Twenty a year are needed of the top rear rail of a machine hood built from 40 mm square members. Measured from the rail's middle, it rests on corner posts centred at 792 mm each way and on two posts side by side at 20 mm each way. Each corner post offers two M6 threads, 15 mm either side of its centre and 15 mm toward the outside; each middle post has a central M8. Side rails with a central M8 thread butt against its inner face at 792 mm. It also holds the edge of a 6 mm roof panel weighing 6 kg, and the upper M6 pivots of two hatches, 722 mm each way on its underside.

Slotted 40 x 40 profile suits this rail because its slots do two of the jobs. The inner one takes the roof panel's edge in a soft strip, and the lower one takes nuts for the hatch pivots anywhere along it. The load is mainly half the roof panel, about 30 N.

The rail is sawn to 1,624 mm, so it covers both corner posts fully. Four 6.6 mm holes pass the corner screws. Four 9 mm holes pass the M8 screws into the middle posts and side rails. These are opened to 14.5 mm through the slot's 4 mm lips only, so each head sinks in and bears on the slot's floor. Both sawn ends are brushed, as they stay exposed.

CAD program (FreeCAD, mm):

```python
"""Hood rear rail."""

import FreeCAD as App
import Part
from FreeCAD import Vector

TAP_DRILL = {3: 2.5, 4: 3.3, 5: 4.2, 6: 5.0, 8: 6.8, 10: 8.5, 12: 10.2, 16: 14.0}
CLEARANCE = {3: 3.4, 4: 4.5, 5: 5.5, 6: 6.6, 8: 9.0, 10: 11.0}
COUNTERBORE = {3: 6.5, 4: 8.25, 5: 9.5, 6: 11.0, 8: 14.5, 10: 17.5}
WAYS = {"+X": (1, 0, 0), "-X": (-1, 0, 0), "+Y": (0, 1, 0), "-Y": (0, -1, 0), "+Z": (0, 0, 1), "-Z": (0, 0, -1)}
EDGE_BREAK = 0.3  # on the cut edges that a hand meets


def seats(way, level, points):
    """Places on the face at that level; a point is the two other coordinates, in the order x, y, z."""
    k = "XYZ".index(way[1])
    return [(Vector(*p[:k], level, *p[k:]), Vector(*WAYS[way])) for p in points]


def grid(us, vs):
    return [(u, v) for u in us for v in vs]


def both(half, middle=0):
    return (middle - half, middle + half)


PROFILE, SLOT, SLOT_LIP, SLOT_ROOM, SLOT_FLOOR, SLOT_DEPTH, PROFILE_PORTS = 40, 8.2, 4, 20, 13.2, 11.5, 15  # 40 series, slot 8
HOOD_X = 792
TWIN = both(PROFILE / 2)


def rounds(places, d, span):
    """A cylinder at each place, over that span of its z."""
    return [Part.makeCylinder(d / 2, span[1] - span[0], origin + way * span[0], way) for origin, way in places]


def holes(shape, places, d, span):
    for tool in rounds(places, d, span):
        shape = shape.cut(tool)
    return shape


def brush_ends(shape, span):
    """Breaks the edges of both sawn ends of a section."""
    edges = [e for e in shape.Edges if any(abs(e.CenterOfMass.x - x) < 1e-4 for x in span)]
    return shape.makeChamfer(EDGE_BREAK, edges)


def profile(span):
    """A length of the hood's slotted profile."""
    length = span[1] - span[0]
    face, floor = PROFILE / 2, PROFILE / 2 - SLOT_DEPTH
    half = [(face + 1, SLOT / 2), (face - SLOT_LIP, SLOT / 2), (face - SLOT_LIP, SLOT_ROOM / 2), (floor + (SLOT_ROOM - SLOT_FLOOR) / 2, SLOT_ROOM / 2), (floor, SLOT_FLOOR / 2)]
    shape = Part.makeBox(length, PROFILE, PROFILE, Vector(span[0], -face, -face))
    shape = shape.makeFillet(2, [e for e in shape.Edges if abs(e.Length - length) < 1e-4])

    points = [Vector(span[0], u, v) for u, v in half + [(u, -v) for u, v in half[::-1]]]
    slot = Part.Face(Part.makePolygon(points + points[:1])).extrude(Vector(length, 0, 0))
    for i in range(4):
        shape = shape.cut(slot.rotated(Vector(0, 0, 0), Vector(1, 0, 0), 90 * i))

    shape = holes(shape, seats("+X", span[0], [(0, 0)]), TAP_DRILL[8], (0, length))
    ports = grid(both(PROFILE_PORTS), both(PROFILE_PORTS))
    shape = holes(shape, seats("+X", span[0], ports), TAP_DRILL[6], (0, length))
    return brush_ends(shape, span)


def end_screw_holes(shape, places):
    """Where a screw passes a rail into the end of another profile, its head goes through the slot's lips."""
    shape = holes(shape, places, CLEARANCE[8], (0, PROFILE))
    return holes(shape, places, COUNTERBORE[8], (PROFILE - SLOT_LIP, PROFILE))


posts = TWIN

part = profile(both(HOOD_X + PROFILE / 2))
corner_bolts = [(x + dx, -PROFILE_PORTS) for x in both(HOOD_X) for dx in both(PROFILE_PORTS)]
part = holes(part, seats("+Z", -PROFILE / 2, corner_bolts), CLEARANCE[6], (0, PROFILE))
part = end_screw_holes(part, seats("+Z", -PROFILE / 2, grid(posts, [0])) + seats("-Y", PROFILE / 2, grid(both(HOOD_X), [0])))

result = part.removeSplitter()
Part.show(result)
```
